Callers' voices come from a small speaker under a robot's monitor, and this is the front housing, one a year. The datum is the robot's centre line, the monitor's lower edge, and the flat face on which the speaker's 2 mm back cover lies. Two 2.9 mm tapping screws come through that cover at x ±22, 12.5 mm below the edge, reach 8 mm into the housing and carry it. An amplifier board on the cover, 62 × 16 mm, is centred 29.5 mm below the edge and reaches 15 mm forward. Two loudspeakers, 28 mm across and 14 mm deep behind their gaskets, with 24 mm cones, face forward and are glued in from behind. It is used indoors and gets an occasional knock.

A hollow case with bosses and a curved chin would need a mould or much milling. For one piece I print it in PA12 powder, which needs no supports and takes tapping screws.

The amplifier sets the width. Its board ends at x ±31, so the loudspeakers sit at ±46, where their baskets start at 32 and pass it. That gives a case 145 mm wide and 40 mm high plus an 8 mm chin. Its front is 30 mm from the datum.

Side walls are 2.5 mm and the front 2 mm. The front edge is rounded by 4 mm, which still leaves 1.5 mm at the inner corner. Each loudspeaker drops into a ring 2 mm high with 0.2 mm of play all round, so the glue only has to hold it. Its opening flares from 24 to 26 mm.

Four bosses 7 mm across run from the cover to the front wall, with 2.3 mm holes 11 mm deep. Two carry the case and two close the cover's ends.

The part in FreeCAD (millimetres):

```python
"""Speaker shell. Open at the back, where its cover lies on z = 0 to SPEAKER_WALL.
The origin is on the robot's centre line, 20.5 mm below the monitor's lower edge; y points up and z forward."""

import math
import FreeCAD as App
import Part
from FreeCAD import Vector

SPEAKER_W, SPEAKER_H, SPEAKER_R, CHIN_W, CHIN_H = 145, 40, 8, 88, 8
SPEAKER_D = 30
SPEAKER_WALL = 2
SPEAKER_EDGE = 4
SHELL_WALL = 2.5
DRIVER_X = 46
DRIVER_DROP = 2
DRIVER_D = 28
CONE_D = 24
SPEAKER_SCREWS, SPEAKER_HANGERS = [(-64, 11), (64, 11)], [(-22, 8), (22, 8)]


def speaker_outline(inset=0):
    x, y = SPEAKER_W / 2, SPEAKER_H / 2
    low_r, top_r, blend_r = SPEAKER_R, SPEAKER_EDGE + 1, 20
    low_x, low_y = x - low_r, low_r - y
    top_x, top_y = x - top_r, y - top_r

    # The chin's arc, and the blends between it and the lower edge
    chin_r = ((CHIN_W / 2) ** 2 + CHIN_H ** 2) / (2 * CHIN_H)
    chin_y = chin_r - y - CHIN_H
    blend_y = -y - blend_r
    blend_x = math.sqrt((chin_r + blend_r) ** 2 - (chin_y - blend_y) ** 2)
    angle = math.degrees(math.atan2(blend_x, chin_y - blend_y))

    def arc(cx, cy, radius, start, end):
        return Part.makeCircle(radius, Vector(cx, cy, 0), Vector(0, 0, 1), start, end)

    def line(x1, y1, x2, y2):
        return Part.makeLine(Vector(x1, y1, 0), Vector(x2, y2, 0))

    side, edge = x - inset, y - inset
    edges = [
        arc(low_x, low_y, low_r - inset, 270, 360),
        line(side, low_y, side, top_y),
        arc(top_x, top_y, top_r - inset, 0, 90),
        line(top_x, edge, -top_x, edge),
        arc(-top_x, top_y, top_r - inset, 90, 180),
        line(-side, top_y, -side, low_y),
        arc(-low_x, low_y, low_r - inset, 180, 270),
        line(-low_x, -edge, -blend_x, -edge),
        arc(-blend_x, blend_y, blend_r + inset, 90 - angle, 90),
        arc(0, chin_y, chin_r - inset, 270 - angle, 270 + angle),
        arc(blend_x, blend_y, blend_r + inset, 90, 90 + angle),
        line(blend_x, -edge, low_x, -edge),
    ]
    return Part.Face(Part.Wire(edges))


baffle = SPEAKER_D - SPEAKER_WALL
shell = speaker_outline().translated(Vector(0, 0, SPEAKER_WALL)).extrude(Vector(0, 0, baffle))
shell = shell.makeFillet(SPEAKER_EDGE, [e for e in shell.Edges if e.CenterOfMass.z > SPEAKER_D - 0.01])
shell = shell.cut(speaker_outline(SHELL_WALL).extrude(Vector(0, 0, baffle)))

for x in (-DRIVER_X, DRIVER_X):
    front = Vector(x, -DRIVER_DROP, baffle)
    back = front - Vector(0, 0, 2)
    shell = shell.fuse(Part.makeCylinder(DRIVER_D / 2 + 1.7, 2, back)).removeSplitter()
    shell = shell.cut(Part.makeCylinder(DRIVER_D / 2 + 0.2, 2, back))
    shell = shell.cut(Part.makeCone(CONE_D / 2, CONE_D / 2 + 1, SPEAKER_WALL, front))

for x, y in SPEAKER_SCREWS + SPEAKER_HANGERS:
    foot = Vector(x, y, SPEAKER_WALL)
    shell = shell.fuse(Part.makeCylinder(3.5, baffle - SPEAKER_WALL, foot))
    shell = shell.cut(Part.makeCylinder(1.15, 11, foot))

result = shell.removeSplitter()
Part.show(result)
```
